The remote's two AAA cells lie side by side under its circuit board, pointing opposite ways. At one end of the bay each needs a terminal that leads its current up to the board: one touches a cell's plus button, the other carries a 6 mm coil spring, soldered on. One shape for both would save a tool.

The datum is the board's underside and the remote's centre line. Cell axes lie 7.2 mm below the board and 5.6 mm either side of the line. The board is 1.6 mm thick, with 1.8 mm holes 4 mm either side of the line, directly above the terminals. A plastic wall stands behind them, and they rise to the board through slots 6.8 mm wide in the bay's roof. The spring presses with about 4 N. Peak current is 200 mA. Two per remote: 400,000 a year.

Since the wall takes the 4 N, the terminal needn't be a spring itself. A flat strip of DC01 steel, 0.3 mm thick, is enough. It is stamped in a progressive die with no bends, then nickel plated, so that it solders well and keeps a clean contact.

The plate is 6 mm wide, as wide as the spring and 0.4 mm clear of the slot on each side. It reaches from the board's underside to 10.6 mm below it, so the whole coil and the plus button bear on it.

Its top edge stops against the board and sets the height. From there a tang 1.5 mm wide passes through the 1.8 mm hole and stands 1 mm out, to be soldered and inspected.

The tang is 1.6 mm off the plate's middle, because the holes lie that much nearer the centre line than the cells. As the part is flat, turning it half round makes the other hand, so one die serves both.

CAD program (FreeCAD, mm):

```python
"""Cell contact. The origin is 14.4 mm below the board's underside, 7.2 mm straight below the cell's axis; +Y points to the remote's centre line. The tang is soldered in the board, and stands out of it in a notch of the keypad; the bay's end wall backs the plate."""

import FreeCAD as App
import Part
from FreeCAD import Vector

REMOTE_BOARD_Z = 14.4
CELL_Y = 5.6
CONTACT = 0.3
CONTACT_WIDTH = 6
CONTACT_TANG = 1.5
CONTACT_Z = (3.8, 17)
TANG_Y = 4

tang_y = CELL_Y - TANG_Y

plate = Part.makeBox(
    CONTACT, CONTACT_WIDTH, REMOTE_BOARD_Z - CONTACT_Z[0],
    Vector(-CONTACT / 2, -CONTACT_WIDTH / 2, CONTACT_Z[0]),
)
tang = Part.makeBox(
    CONTACT, CONTACT_TANG, CONTACT_Z[1] - CONTACT_Z[0],
    Vector(-CONTACT / 2, tang_y - CONTACT_TANG / 2, CONTACT_Z[0]),
)

result = plate.fuse(tang).removeSplitter()
Part.show(result)
```
